- Side wall of a high-vacuum vessel, between its floor and its inlet flange. Both are stainless steel 304.
- Heights are from the floor's top face.
- Floor: a disc 261.6 mm across and 10 mm thick.
- Inlet flange: 262 mm bore; underside at 172 mm; a socket of 266.4 mm runs 8 mm up into it, to 180 mm.
- Inside stands a cold shield, 253 mm across. It needs 4 mm or more of clear space all round.
- Load: 1 bar from outside; under 30 kPa from inside while venting. The pump, 35 kg at most, hangs from the flange through this wall.
- 10⁻⁷ Pa inside; warm nitrogen at up to 70 °C during regeneration.
- Yearly need: 300. Every kilogram counts against the 35.

The wall is a plain cylinder, so a flat 304 blank is laser-cut, rolled and seam-welded. It welds to floor and flange without a change of metal.

The outside is 266 mm, which leaves 0.2 mm all round in the flange's socket for a rolled edge that is never quite round. With 2 mm of sheet the inside is 262 mm, flush with the flange's bore and 4.5 mm from the cold shield.

Pressure doesn't set the thickness: 0.1 MPa x 133 / 2 = 6.7 MPa of hoop stress, and buckling starts at about 2.6 x 193,000 x (2 / 266)^2.5 / (172 / 266) = 3.8 MPa. The shell weighs 2.4 kg, and a third millimetre would add 1.2 kg.

Its length is 183 mm: 180 mm up to the bottom of the socket and 3 mm down over the floor's rim. That short lap locates the floor for welding. The lower outside edge stays exposed, so it is broken by 0.5 mm.

CAD program (CadQuery, mm):

```python
"""Shell. Its lower end lies on z = 0, 3 mm below the floor's top face.

INLET_Z and SHELL_Z are heights above the ground under the pump; there the floor's top face is at 422.
"""

import cadquery as cq

EDGE_BREAK = 0.5  # on cut edges that a hand meets
INLET_Z = 610
INLET_T = 16
SHELL_D, SHELL_T, SHELL_Z, SHELL_IN = 266, 2, 419, 8
SHELL_ID, SHELL_L = SHELL_D - 2 * SHELL_T, INLET_Z - INLET_T + SHELL_IN - SHELL_Z


def make_ring(outside, inside, length):
    return cq.Workplane("XY").circle(outside / 2).circle(inside / 2).extrude(length)


result = (
    make_ring(SHELL_D, SHELL_ID, SHELL_L)
    .faces("<Z")
    .edges(cq.selectors.RadiusNthSelector(-1))
    .chamfer(EDGE_BREAK)
)
```
